- Rear end of the innermost of three nested shafts in a robot's forearm. It takes the drive from a spur wheel.
- Datum: the front face of a ball bearing's inner ring (20 x 32 x 7). Distances run to the rear unless marked.
- Bearing from 0 to 7, then the wheel's hub, 20 bore, from 7 to 28, then an M20 x 1 shaft nut, 6 wide.
- A cast wall stands at 40.
- In front: a lip seal for a 22 mm shaft, 4 to 8 ahead; beyond it the surrounding shaft's bore is 25.
- A steel tube, 20 x 14, begins 23 ahead, and is joined for good.
- Torque up to 34 N m, reversing. The wheel has keyways for two 6 x 6 keys, opposite each other.
- Bearing and wheel must run true to the finished shaft.
- 1,500 a year.

The tail is turned from S355, since it has to be welded to the tube. A spigot of 13.9, 15 mm long, centres it there. Seats are ground only after welding, so the weld's pull doesn't show in the running of the wheel. A plain rear face would give the grinder nothing to run this end on, so it has a 60° centre, 4.25 mm wide at its mouth. The centre is 4.6 mm deep, and the keyseats begin 8.5 mm from that face.

A collar of 22 does two jobs. Its rear face is the bearing's shoulder, and its rim is the seal's track. Bare S355 is far softer than the 45 HRC or so that a lip seal asks for, and the lip would wear a groove into it, so the rim is hard-chromed: after welding, it is ground to 21.9, plated with all else masked, and ground again to 22, which leaves 0.05 mm of chrome. Behind it one seat of 20.01 takes bearing and wheel, and the nut clamps both against the collar. The thread ends in a relief of 18.4, and the shaft stops 5 mm short of the cast wall.

Two keys, 18 long, sit opposite each other. Counted as one and a half, they bear 34 N m / 10 mm / 1.5 = 2.3 kN on 30 mm² each, or about 76 MPa. One key alone would see 113. Between the keyseats 13 mm of core remain, at about 80 MPa in torsion.

CAD program (build123d, mm):

```python
"""Twist tail. z runs forward along the shaft, and the brief's datum lies at z = 255: what the brief puts 7 to the rear is at z = 248."""

import math
from typing import NamedTuple
from build123d import *

CUT = Mode.SUBTRACT
AXES = {"X": Vector(1, 0, 0), "Y": Vector(0, 1, 0), "Z": Vector(0, 0, 1)}
TAPER = 0.1  # 1:10, of tapered holes; this part has none


class Round(NamedTuple):
    """A turned section. Each side is (z, step, step, ...), where a step is (diameter, up to z), or (diameter, diameter, up to z) for a cone."""
    outside: tuple
    inside: tuple = ()
    edge: float = 0.5

    @property
    def ends(self):
        return self.outside[0], self.outside[-1][-1]

    def side(self, inner):
        """The corners (radius, z) of one side, with the outer ones chamfered."""
        z, *steps = (self.inside or (self.ends[0], (0, self.ends[1]))) if inner else self.outside
        far, corners, chamfered = 1000 if inner else -1000, [], []
        for step in steps:
            corners += [p for p in ((step[0] / 2, z), (step[-2] / 2, step[-1])) if p not in corners[-1:]]
            z = step[-1]
        for a, b, c in zip([(far, corners[0][1]), *corners], corners, [*corners[1:], (far, z)]):
            back, on = Vector(a) - Vector(b), Vector(c) - Vector(b)
            if b[0] and back.normalized().cross(on.normalized()).Z * (1 if inner else -1) > 0.95:
                size = min(self.edge, 0.4 * back.length, 0.4 * on.length)
                chamfered += [(b[0] + size * way.X, b[1] + size * way.Y) for way in (back.normalized(), on.normalized())]
            else:
                chamfered.append(b)
        return chamfered


class Key(NamedTuple):
    """A DIN 6885 A key on the +x side of a shaft, with its middle at z. Its twin, if it has one, lies opposite."""
    width: float
    height: float
    sunk: float
    length: float
    shaft: float = 0
    z: float = 0
    twin: bool = False

    def on(self, shaft, z, twin=False):
        return self._replace(shaft=shaft, z=z, twin=twin)

    @property
    def sides(self):
        return [Rot(0, 0, angle) for angle in (0, 180)[:1 + self.twin]]

    @property
    def place(self):
        return Pos(self.shaft / 2 - self.sunk, 0, self.z)

    @property
    def places(self):
        return [side * self.place for side in self.sides]

    @property
    def reach(self):
        return self.shaft / 2 - self.sunk + self.height + 0.3


KEY_6_TWIN = Key(6, 6, 3.5, 18)
TWIST_SHAFT_SEAL = (22, 28, 4)
TAIL_CENTRE = (220, (4.25, 2, 221.95), (2, 224), (2, 0, 224.6), (0, 293))  # of 60 degrees, for grinding after welding; the rest is solid
TWIST_TAIL = Round((220, (20, 226), (18.4, 228), (20.01, 255), (TWIST_SHAFT_SEAL[0], 267), (20, 278), (13.9, 293)), TAIL_CENTRE, edge=0.3)  # M20 x 1; it ends 5 off the cast wall. The collar's rim has 0.05 of hard chrome
TWIST_WHEEL_KEY = KEY_6_TWIN.on(20, 237.5, twin=True)


def outline(corners):
    """A sketch through corners (u, v), or (u, v, radius) where they are rounded."""
    points = [corner[:2] for corner in corners]
    clockwise = sum(a[0] * b[1] - a[1] * b[0] for a, b in zip(points, points[1:] + points[:1])) < 0
    with BuildSketch() as sketch:
        Polygon(*(points[::-1] if clockwise else points), align=None)
        for u, v, radius in (corner for corner in corners if len(corner) == 3):
            fillet(sketch.vertices().sort_by_distance((u, v, 0))[0], radius)
    return sketch.sketch


def slot(spot, length, width, angle=0):
    with BuildSketch() as sketch:
        with Locations(spot):
            SlotOverall(length, width, rotation=angle)
    return sketch.sketch


def across(axis, level):
    return {"X": Plane.YZ.offset(level), "Y": Plane.XZ.offset(-level), "Z": Plane.XY.offset(level)}[axis]


def pad(sketch, axis, start, end, mode=Mode.ADD, draft=0, crown=0, rounded=0, at=Location()):
    """Extrudes a sketch along an axis. crown rounds the far edge, rounded both edges."""
    way = AXES[axis] * math.copysign(1, end - start)
    solids = []
    for flat in (across(axis, start) * sketch).faces():
        flat = flat if flat.normal_at().dot(way) > 0 else -flat
        solid = extrude(flat, abs(end - start), taper=draft, mode=Mode.PRIVATE).solid()
        if crown or rounded:
            levels = solid.edges().group_by(Axis((0, 0, 0), way))
            solid = solid.fillet(crown or rounded, levels[-1] + (levels[0] if rounded else []))
        solids.append(at * solid)
    add(solids, mode=mode)


def spin(corners, at=Location(), mode=Mode.ADD):
    """Revolves a section of corners (radius, z) about the z of a place."""
    add(at * revolved(corners), mode=mode)


def turn(section, at=Location(), mode=Mode.ADD):
    corners = section.side(False) + section.side(True)[::-1]
    spin([b for a, b in zip(corners[-1:] + corners, corners) if a != b], at, mode)


def revolved(corners):
    return revolve(Plane.XZ * outline(corners), Axis.Z, mode=Mode.PRIVATE).solid()


def drill(*sets, within=Location()):
    tools = []
    for holes in sets:
        radius, depth = holes.d / 2, holes.depth
        corners = [(0, 0), (radius, 0), (radius, -depth), (0, -depth)]
        if holes.kind == "blind":
            corners[-1] = (0, -depth - 0.6 * radius)
        if holes.kind == "taper":
            corners[2] = (radius - TAPER * depth / 2, -depth)
        if holes.kind == "reamed":
            corners[1:2] = [(radius + 0.4, 0), (radius, -0.4)]
        if holes.kind == "tapped":
            core, deep = holes.drilled
            corners[-1:] = [(core / 2, -depth), (core / 2, -deep), (0, -deep - 0.3 * core * (core <= 25))]
        hole = revolved(corners)
        tools += [place * hole for place in holes.within(within).places]
    if tools:
        add(tools, mode=CUT)


def keyseat(key):
    for side in key.sides:
        pad(slot((0, key.z), key.length, key.width, 90), "X", key.shaft / 2 - key.sunk, key.shaft / 2 + 1, CUT, at=side)


def turned(section, *holes, within=Location(), keys=()):
    """A turned piece with its holes and keyseats."""
    with BuildPart() as piece:
        turn(section)
        drill(*holes, within=within)
        for key in keys:
            keyseat(key)
    return piece.part


result = turned(TWIST_TAIL, keys=[TWIST_WHEEL_KEY])
```
